We need the bridge between hand and fingers in a powered therapy glove. It joins a back piece at its rear seam. Call the middle line of the hand at that seam the datum, with x toward the fingertips and y toward the thumb.

Three finger cloths, 23 mm wide at their ends, are sewn on top. The middles of these ends lie at (18, 18), (21, -9) and (15, -32), and each cloth needs at least 5 mm of lap over its whole width. The second cloth is turned 7° toward the little finger. The actuators' first clips are tacked on at (1.5, 18), (5, -7) and (-1.5, -29.5), right at the seam. Thumb and little finger come out below the side edges and must stay free. Each actuator pulls with up to 17 N, which tapes under its cloth bring to the lap. The knuckles rise and fall under the piece at every stroke.

Three fingers leave the hand here at different heights, so the piece has to be shallow and domed. I stretch 2 mm neoprene over a last of the knuckles. It then follows them without darts, which would lie just where clips and finger cloths are sewn on, and it gives as the knuckles move.

It runs 28 mm forward from the seam. The cloth that starts furthest ahead, at 21 mm, laps by more than 6 mm in its middle, and the others lap by more. But it is turned, so its corner toward the thumb starts almost 23 mm ahead and laps by little more than 5 mm. A piece of 27 mm would be too short there by 0.7 mm.

Across the hand it measures 87 mm at the rear and 83 mm at the front, enough for all three finger cloths. It stands only 11.5 to 13.5 mm above its side edges at the highest points, so these edges end well up the flanks of the hand. Thumb and little finger pass out below them.

The part in CadQuery (millimetres):

```python
"""Knuckle panel. The rear seam is at x = 53, the middle line of the hand at y = 0, and the side edges lie on z = 0."""

import math
import cadquery as cq

CLOTH_T = 2
KNUCKLE_ROWS = [
    (53, [(-47, 0), (-44, 6), (-28, 10), (-4, 9.5), (22, 12.5), (37, 5), (40, 0)]),
    (66, [(-45, 0), (-42, 5), (-28, 7), (-4, 10), (22, 13.5), (36, 8), (40, 0)]),
    (81, [(-43, 0), (-40, 3.5), (-28, 4), (-4, 8.5), (22, 11.5), (36, 7), (40, 0)])]


def arch(rows, less=0):
    """A solid over z = 0, through rows; with less, the room under a cloth of that thickness."""
    grid = [[cq.Vector(x, y, high) for y, high in spots] for x, spots in rows]
    beside = lambda items, n: (items[max(n - 1, 0)], items[min(n + 1, len(items) - 1)])
    sections = []
    for k, row in enumerate(grid):
        spots = []
        for n, spot in enumerate(row):
            (left, right), (rear, front) = beside(row, n), beside(grid, k)
            inward = cq.Vector(0, right.z - left.z, (left.y - right.y) * (0 < n < len(row) - 1)).normalized()
            run = front[n] - rear[n]
            slope = run.dot(inward) / run.x
            moved = spot + inward * (less * math.hypot(1, slope))
            spots.append((moved.y, moved.z))
        ends = [(0, spots[1][1]), (0, -spots[-2][1])]
        section = (
            cq.Workplane("YZ", origin=(rows[k][0], 0, 0))
            .spline(spots, tangents=ends, parameters=list(range(len(row))), scale=False)
            .close()
        )
        sections.append(section.val())
    return cq.Workplane(obj=cq.Solid.makeLoft(sections))


cloth = arch(KNUCKLE_ROWS).cut(arch(KNUCKLE_ROWS, CLOTH_T))

result = cloth
```
